In a small walking toy this gear carries the drive from the last reduction pinion to the large gear between the axles. Heights are from the inner end of its hub.

Requirements:
- Turns freely on a fixed 1.5 mm steel shaft at about 30 rpm.
- Input: an 8-tooth pinion, module 0.5, tip 5.35 mm, 9.65 mm away, at heights -0.4 to 3.8; ratio 3.75.
- Output: a 48-tooth gear, module 0.5, 19.4 mm away, with teeth from -3.25 to 1.85.
- A 5.35 mm pinion on the same shaft ends at -0.15; a fixed 4.2 mm boss starts at 3.45.
- A wheel on the input's shaft reaches over this gear, up to height -0.4.
- Tooth force at motor stall: 1.3 N.
- Dry running up to 60 °C, with little friction.
- 100,000 pieces a year.

Its two mates lie at different heights, so the face width has to bridge them. Teeth from 0.3 to 3.3 engage the pinion over 3.0 mm and the large gear over 1.55 mm, enough for 1.3 N. They also start 0.7 mm clear of the wheel that reaches over them.

A 3.75 ratio from 8 teeth gives 30 teeth. Acetal is chosen because it runs dry on steel, and the bore of 1.65 mm leaves 0.15 mm of play.

A solid disc 3 mm thick would sink and warp as it cools, and the teeth would go out of round. A pocket from the inner side leaves a 1 mm web, a rim 1.3 mm thick below the tooth roots and a 4.2 mm hub. The hub stands 0.3 mm proud with a 3.2 mm face, so it rubs on the neighbouring pinion at a small radius, where friction costs least torque. The outer face is flat and carries the gate.

The part in CadQuery (millimetres):

```python
"""Wide gear."""

import math
import cadquery as cq


def polar(distance, angle):
    return (distance * math.cos(math.radians(angle)), distance * math.sin(math.radians(angle)))


WALL = 1.0
DRAFT = 1.0
GEAR_PLAY = 0.15  # running clearance on the diameter, for a gear on its shaft
MODULE, PRESSURE_ANGLE, DEDENDUM = 0.5, 20, 1.4
WHEEL_TEETH = 30
WHEEL_TIP_D = 16.1
WHEEL_THINNING = 0.12
SHAFT_D = 1.5
WIDE_GEAR_LENGTH = 3.3
GEAR_HUB_D, GEAR_HUB_PROUD, GEAR_RIM = 4.2, 0.3, 1.3  # hubs and cored webs


def spur_outline(workplane, teeth, tip_d, thinning):
    """Involute teeth, each flank an arc through three of its points; the first tooth is on +X."""
    pressure = math.radians(PRESSURE_ANGLE)
    pitch = MODULE * teeth / 2
    base, root = pitch * math.cos(pressure), pitch - MODULE * DEDENDUM
    tip = tip_d / 2
    thickness = MODULE * math.pi / 2 - thinning

    def half_angle(r):
        roll = math.acos(min(base / r, 1))
        return math.degrees(thickness / (2 * pitch) + math.tan(pressure) - pressure - math.tan(roll) + roll)

    middle = base + (tip - base) * 0.45
    at_base, at_middle, at_tip = half_angle(base), half_angle(middle), half_angle(tip)
    step = 360 / teeth

    outline = workplane.moveTo(*polar(root, -at_base))
    for k in range(teeth):
        a = k * step
        outline = (
            outline.lineTo(*polar(base, a - at_base))
            .threePointArc(polar(middle, a - at_middle), polar(tip, a - at_tip))
            .threePointArc(polar(tip, a), polar(tip, a + at_tip))
            .threePointArc(polar(middle, a + at_middle), polar(base, a + at_base))
            .lineTo(*polar(root, a + at_base))
            .threePointArc(polar(root, a + step / 2), polar(root, a + step - at_base))
        )
    return outline.close()


def gear_bore(d, length, lead=0.15):
    """A bore along Z from 0, with a lead-in at each end."""
    r = d / 2
    mouth = r + lead / 2
    return (
        cq.Workplane("XZ")
        .polyline([(0, 0), (mouth, 0), (r, lead), (r, length - lead), (mouth, length), (0, length)])
        .close()
        .revolve(360, (0, 0), (0, 1))
    )


def gear_pocket(teeth, face, floor):
    """Cores a wheel out between its hub and its rim."""
    plane = cq.Workplane("XY", origin=(0, 0, face))
    hub = plane.circle(GEAR_HUB_D / 2).extrude(floor - face, taper=-DRAFT)
    return (
        plane.circle(MODULE * (teeth / 2 - DEDENDUM) - GEAR_RIM)
        .extrude(floor - face, taper=DRAFT)
        .cut(hub)
    )


def make_wide_gear():
    """Wide enough for the input pinion and the large gear; its flat face is outward."""
    blank = cq.Workplane("XY", origin=(0, 0, GEAR_HUB_PROUD))
    gear = spur_outline(blank, WHEEL_TEETH, WHEEL_TIP_D, WHEEL_THINNING).extrude(WIDE_GEAR_LENGTH - GEAR_HUB_PROUD)
    hub = cq.Workplane("XY").circle((GEAR_HUB_D - 1) / 2).extrude(GEAR_HUB_PROUD)
    return (
        gear.cut(gear_pocket(WHEEL_TEETH, GEAR_HUB_PROUD, WIDE_GEAR_LENGTH - WALL))
        .union(hub)
        .cut(gear_bore(SHAFT_D + GEAR_PLAY, WIDE_GEAR_LENGTH))
    )


result = make_wide_gear()
```
